- Job: the edge round the top of a kiosk's sloping desk, where visitors rest their hands. It hides the depth behind the face and stiffens it.
- Datum: middle of the desk plate's top edge, front face.
- Desk plate: aluminium, 3 mm thick, 494.8 mm wide, top corners R24.9, welded in along its edge.
- Side pieces that carry the edge on round the knee: 5 mm thick, outer faces 505 mm apart, 47.5 mm deep from the front face. They begin 359 mm below the datum.
- Cabinet's back plate: 493 mm wide, corners R24, closes the desk from behind with its outer face 47.5 mm deep. It must drop in freely.
- Wiped daily with disinfectant; no sharp edge towards the visitor.
- 200 a year.

Three sides of the desk need the same section, so I bend one length of aluminium profile to a U. That leaves no joint at the two corners people see and touch. 6063 suits a profile and welds to the aluminium plate.

The section is 5 x 47.5 mm, to run on flush from the side pieces. Its outer front edge has a 4 mm radius for hands and its rear edge 1.5 mm. Both are in the profile, so no edge needs machining.

The corners are 30 mm outside, 25 mm inside. That follows the plate with 0.1 mm for the weld, and leaves the back plate a 1 mm gap. The outer skin stretches 2.5 / 27.5 = 9 % there, close to what T6 metal takes, so the first bends must be checked for cracks.

Each leg ends square, 363.9 mm from the top, where it butts against a side piece. The rim is powder coated after welding.

CAD program (FreeCAD, mm):

```python
"""Upper rim. The origin is the middle of its own top edge, front face, 5.1 mm above the brief's datum; y runs down the desk, z out of its face."""

import FreeCAD as App
import Part
from FreeCAD import Vector

WELD_GAP = 0.1
FASCIA_W, FASCIA_D, FASCIA_R = 505, 47.5, 30
DESK_L = 440
RIM_T, RIM_NOSE, RIM_HEEL = 5, 4, 1.5  # the rim profile, with its front and rear edge radii
SEAM_AT = 76  # from the knee's corner up the desk to the joint with the side pieces
UPPER_RIM_L = DESK_L - SEAM_AT - WELD_GAP
long = UPPER_RIM_L


def rounded_block(width, y, z, height, radius):
    """A block from y down the desk, with its two upper corners rounded."""
    block = Part.makeBox(width, long, height, Vector(-width / 2, y, z))
    corners = [e for e in block.Edges
               if abs(e.CenterOfMass.y - y) < 0.001 and abs(e.CenterOfMass.x) > 1]
    return block.makeFillet(radius, corners)


def rim_edges(shape, z):
    """The outer edges at height z, without the one across the open end."""
    return [e for e in shape.Edges
            if abs(e.CenterOfMass.z - z) < 0.001 and e.CenterOfMass.y < long - 1]


bent = rounded_block(FASCIA_W, 0, -FASCIA_D, FASCIA_D, FASCIA_R)
bent = bent.makeFillet(RIM_NOSE, rim_edges(bent, 0))
bent = bent.makeFillet(RIM_HEEL, rim_edges(bent, -FASCIA_D))

# the inside, open at the front, the rear and the lower end
inside = rounded_block(FASCIA_W - 2 * RIM_T, RIM_T, -FASCIA_D - 1, FASCIA_D + 2, FASCIA_R - RIM_T)

result = bent.cut(inside)
Part.show(result)
```
